A robot gripper closes four of these fingers on a tube's cap. Racks are full, so each finger has to go down between neighbouring caps. Datum: the arm's underside that the finger is fixed to, z up.

- Caps are up to 8.5 across on a 9 mm square pitch.
- The arm is 5 thick, with an M4 thread right through and a relief 4.2 wide and 1.1 deep at its underside. Nothing may stand out on top.
- The gripper's floor lies from z = -6 to -9, with slots 5 wide for the fingers. It must stay at least 10 above the caps while the finger reaches 6 down beside them.
- Up to 22 N sideways at the cap.
- It must be replaceable with hand tools, and withstand alcohol and knocks.
- 100 a year.

The gap between four caps takes a pin of 9/√2 - 4.25 = 2.11 mm radius. A 3.5 mm pin leaves 0.36 mm all round, and its last 3 mm taper to 2.4 mm to find the gap. In the floor's slots it has 0.75 mm on each side.

Length follows from the floor: 9 + 10 + 6 = 25 mm, taken as 26. With 22 N applied 18.5 mm below the collar, the pin sees 22 x 18.5/4.21 = 97 MPa and bends by about 0.03 mm. Strength is ample; hardness is for knocks and wear. So it is 420 stainless, turned, threaded, then hardened to 35 HRC.

A collar 6 mm across and 4 long seats it square on the arm and ends 2 mm above the floor. Two flats, 5 mm apart, take a spanner. The M4 stud is 4.7 mm long, so it stays below the arm's top.

CAD program (CadQuery, mm):

```python
"""Finger."""

import cadquery as cq

d, l = 3.5, 26
tip, taper = 2.4, 3
stud, stud_l = 4, 4.7
collar, collar_l = 6, 4
flats = 5

FINGER_PROFILE = [
    (0, -l),
    (tip / 2, -l),
    (d / 2, taper - l),
    (d / 2, -collar_l - 0.5),
    (collar / 2, -collar_l),
    (collar / 2, 0),
    (stud / 2, 0),
    (stud / 2, stud_l),
    (0, stud_l),
]

finger = (
    cq.Workplane("XZ")
    .polyline(FINGER_PROFILE)
    .close()
    .revolve(360, (0, 0, 0), (0, 1, 0))
    .faces(">Z")
    .edges()
    .chamfer(0.3)
)

# spanner flats
flat_x = (collar + flats / 2) / 2
flat_cuts = (
    cq.Workplane("XY")
    .pushPoints([(flat_x, 0), (-flat_x, 0)])
    .rect(collar - flats / 2, 2 * collar)
    .extrude(-l)
)

result = finger.cut(flat_cuts)
```
